This piece closes the rear of the collar that holds a toy dog's ring-shaped tail, and keeps the ring in under a 70 N pull. The datum is the axis of the ring's 10 mm rod at its lowest point; the ring's radius there is 27 mm. The collar's front half ends in the plane of the ring, is 13.2 mm across, and covers 30° each side of the bottom. The ring has grooves 1.3 mm deep and of 1.5 mm radius at 23° each side, and its ends leave a 7 mm gap at the bottom. Forward of it, the collar's hollow stem leads to a circuit board whose rear face lies 29 mm ahead and which has a 2.9 mm hole on the centreline. Two lamps in the stem leave 6.4 mm between them. We build 30,000 a year, for indoor play.

One fastener should hold ring, collar and board, and the only straight way to the board is the gap between the ring's ends. So I give the cap a long boss that passes the gap and the lamps and ends 28.7 mm ahead, 0.3 mm short of the board. A single 2.6 mm screw through the board then draws the whole stack together, with nothing showing behind. The gap makes sure of that: the collar's stem ends 29 mm ahead, at the board, and a boss of the same reach that came out slightly long would meet the board first and leave ring and collar loose.

The boss is 5.0 mm across at its tip and grows to 5.7 mm by its 0.6° draft. If it takes all 70 N, the section round the 2.1 mm pilot, 16 mm², sees 4.3 MPa.

The rest is half a sleeve, matching the collar's 13.2 mm. Its channel is 10.1 mm across, which leaves a wall of about 1.5 mm, and carries half-ridges for the ring's grooves. The piece is moulded in ABS; channel and boss both draw forward, so no slide is needed.

CAD program (build123d, mm):

```python
"""Tail cap. The origin is the ring's centre, 27 mm above the datum on the rod's axis; -y is forward and z is up."""

import math
from collections import namedtuple
from build123d import *

DRAFT = 0.6
SLOPE = math.tan(math.radians(DRAFT))
Screw = namedtuple("Screw", "d length pilot clear boss well")
LARGE = Screw(2.6, 8, 2.1, 2.9, 5.4, 5.6)
TAIL_AT, TAIL_R, TAIL_ROD = (0, 130, 37), 27, 10
COLLAR_D, COLLAR_ARC = 13.2, 30
GROOVE_AT = 23
GROOVE_R = 1.5
GROOVE_DEPTH = 1.3
BULKHEAD_Y = 103.5
STEM_END = BULKHEAD_Y - 2.5 - TAIL_AT[1]
BOSS_END = STEM_END + 0.3  # short of the board, so that the screw clamps the collar's stem
UP = (Align.CENTER, Align.CENTER, Align.MIN)


def boss(d, length, mode=Mode.ADD, slope=SLOPE):
    """A round boss or well, d across at its tip, that grows by the draft."""
    Cone(d / 2, d / 2 + length * slope, length, align=UP, mode=mode)


def pilot(d, depth, lead_in=0.3, slope=SLOPE):
    """A hole for a screw or peg, d across at its chamfered mouth, that narrows along +z by the draft."""
    Cone(d / 2, d / 2 - depth * slope, depth, align=UP, mode=Mode.SUBTRACT)
    Cone(d / 2 + lead_in, d / 2 - lead_in, 2 * lead_in, align=UP, mode=Mode.SUBTRACT)


def facing(way, *places):
    """Locations at those places, with z along way."""
    return [Plane(place, z_dir=way).location for place in places]


def tail_arc(d, first, last):
    """A length of round rod along the loop, between two angles from its bottom."""
    with BuildPart() as arc:
        with BuildSketch(Plane.YZ):
            with Locations((0, -TAIL_R)):
                Circle(d / 2)
        revolve(axis=Axis.Y, revolution_arc=last - first)
    return arc.part.rotate(Axis.Y, first)


def tail_rod(play, first, last):
    """The rod with the groove near each end that the collar grips."""
    with BuildPart() as rod:
        add(tail_arc(TAIL_ROD + play, first, last))
        with Locations(*(Rot(0, angle, 0) * Pos(0, 0, -TAIL_R) * Rot(0, 90, 0) for angle in (GROOVE_AT, -GROOVE_AT))):
            Torus(TAIL_ROD / 2 + GROOVE_R - GROOVE_DEPTH, GROOVE_R - play / 2, mode=Mode.SUBTRACT)
    return rod.part


def collar_half(side):
    """The front (-1) or rear (1) half of the sleeve round the loop's ends."""
    reach = 2 * TAIL_R * math.tan(math.radians(COLLAR_ARC))
    with BuildPart() as sleeve:
        with BuildSketch(Plane.XZ):
            Polygon((0, 0), (-reach, -2 * TAIL_R), (reach, -2 * TAIL_R), align=None)
        extrude(amount=-side * COLLAR_D, taper=2 * DRAFT)
        add(tail_arc(COLLAR_D, -COLLAR_ARC - 2, COLLAR_ARC + 2), mode=Mode.INTERSECT)
    return sleeve.part


with BuildPart() as cap:
    add(collar_half(1))
    add(tail_rod(0.1, -COLLAR_ARC - 2, COLLAR_ARC + 2), mode=Mode.SUBTRACT)
    with Locations(*facing((0, 1, 0), (0, BOSS_END, -TAIL_R))):  # its boss reaches through the collar, nearly to the board
        boss(LARGE.boss - 0.4, TAIL_ROD / 2 + 0.6 - BOSS_END)
        pilot(LARGE.pilot, 14)

result = cap.part
```
